- Post beside the plastic hull of a moored buoy. It ties the band round the hull to the base frame, and either post may carry the antenna mast.
- Datum: the axis of the horizontal 25 mm steel tube on which it stands, square to it. The tube runs radially out from the hull's axis.
- That tube has a 10 mm hole in its top, through which the post must drain.
- A 25 mm tall lug from the band joins its side, centred 452 mm up.
- The mast, with a 21 mm bore, slides over it from above and ends 469 mm up. An M6 bolt crosses both at 609 mm, tangential to the hull.
- Load: 100 N on the mast, away from the hull, 1,469 mm up.
- Salt water and spray for a whole season; the frame is hot-dip galvanised.
- 40 a year.

The mast's 21 mm bore fixes the outside at 20 mm, so wall and steel must carry the load. At the band the moment is 100 N × 1.017 m = 102 N m. A 4 mm wall gives a section modulus of 684 mm³ and 149 MPa. If the band gave no support, the foot would see 146 N m and 213 MPa. A 2 mm wall would reach 314 MPa there, too close to the 355 MPa yield of S355.

It is tube, sawn to 706 mm and coped at the foot to sit on the 25 mm tube. The open bore lets zinc and water out through the hole below. The top stands 715 mm above the datum, which leaves 246 mm inside the mast.

The only cross hole, 6.6 mm, is for the mast's bolt. It lies well above the band, and its tangential direction puts it on the neutral axis for this load.

The part in CadQuery (millimetres):

```python
"""Upright. z = 0 is its sawn foot, 9 mm above the axis of the tube on which it stands; that tube runs along x.
The heights among the constants count from 131 mm below that axis."""

import cadquery as cq

CLEAR = {3: 3.4, 4: 4.5, 5: 5.5, 6: 6.6, 8: 9, 12: 13}  # clearance holes
FLOAT_R = 131
AXIS_Z = FLOAT_R
SOCKET_D = 25
UPRIGHT_WALL = 4
UPRIGHT_D, UPRIGHT_FOOT, UPRIGHT_TOP = 20, 140, 846
MAST_BOLT_Z = 740  # mid-way along the sleeve, where mast and upright share the moment

tube = (
    cq.Workplane("XY")
    .circle(UPRIGHT_D / 2)
    .circle(UPRIGHT_D / 2 - UPRIGHT_WALL)
    .extrude(UPRIGHT_TOP - UPRIGHT_FOOT)
)
bolt_hole = (
    cq.Workplane("XZ", origin=(0, 0, MAST_BOLT_Z - UPRIGHT_FOOT))
    .circle(CLEAR[6] / 2)
    .extrude(30, both=True)
)
# coped to sit on the 25 mm tube
cope = (
    cq.Workplane("YZ", origin=(0, 0, AXIS_Z - UPRIGHT_FOOT))
    .circle(SOCKET_D / 2)
    .extrude(UPRIGHT_D, both=True)
)
upright = tube.cut(bolt_hole).cut(cope)

result = upright
```
